A lathe's tool post is clamped by hand, many times a day, by this part on an M10 stud that stands 16 mm above a washer 24 mm across. A separate hand lever with an M8 thread, 70 mm long, screws into it and has to swing clear over the tool screws, whose 10 mm heads stand 25 mm from the stud's axis at the nearest and reach 13.5 mm above the washer. The clamping force is up to 5 kN, hands and oil touch it constantly, and the yearly need is 1,500.

The lever decides the height. I put its axis through the nut's centre line 27 mm above the washer and tilt it 16° upward. Over the nearest tool screws it is then about 34 mm up, so it clears their heads by more than 14 mm and leaves room for knuckles. That makes the nut 36.5 mm tall.

The body is 21 mm across, which sits inside the washer and stays 9.5 mm from the screw heads. The M10 hole is 23 mm deep, closed at the top, and takes all 16 mm of the stud. The lever's hole breaks about 1 mm into its end, 6 mm above the stud, which does no harm. At 5 kN the stud's stress area of 58 mm² carries about 86 N/mm² in tension. The nut's thread is loaded in shear: if only half of a cylinder 9 mm across and 16 mm long holds, that is 226 mm² at about 22 N/mm², so thread length is ample and free-cutting steel will do.

It is turned from bar, then drilled and tapped at the angle for the lever. The top is rounded down to 13 mm, since a palm lands there, and chrome keeps it clean.

The model, in OpenSCAD:

```openscad
// Post nut.

$fn = 96;

EDGE = 0.4;
POST_NUT_H = 36.5;
POST_LEVER = 16;  // rise of the lever, in degrees
eps = 0.01;

function arc(centre, r, from, to, steps = 16) =
    [for (i = [0:steps])
        let (a = from + (to - from) * i / steps)
        centre + r * [cos(a), sin(a)]];

// A blind hole up from z = 0, with a chamfered mouth.
module seat(d, depth, edge = EDGE) {
    translate([0, 0, -eps])
        cylinder(d = d, h = depth + eps);
    translate([0, 0, -eps])
        cylinder(r1 = d / 2 + edge + eps, r2 = d / 2, h = edge + eps);
}

module body(height, d = 21, top_d = 13, taper_h = 16, shoulder_r = 20, top_r = 1) {
    taper = atan((d - top_d) / 2 / taper_h);
    shoulder = [d / 2 - shoulder_r, height - taper_h - shoulder_r * tan(taper / 2)];
    rim = [top_d / 2 - top_r * tan((90 - taper) / 2), height - top_r];

    rotate_extrude()
        polygon(concat(
            [[0, 0], [d / 2, 0]],
            arc(shoulder, shoulder_r, 0, taper),
            arc(rim, top_r, taper, 90),
            [[0, height]]
        ));
}

module clamp_nut(height, thread, rise) {
    difference() {
        body(height);
        seat(thread, height - 13.5);

        // Lever hole
        translate([0, 0, height - 9.5])
            rotate([0, 90 - rise, 0])
                translate([0, 0, -4])
                    cylinder(d = 8, h = 16);
    }
}

clamp_nut(POST_NUT_H, 10, POST_LEVER);
```
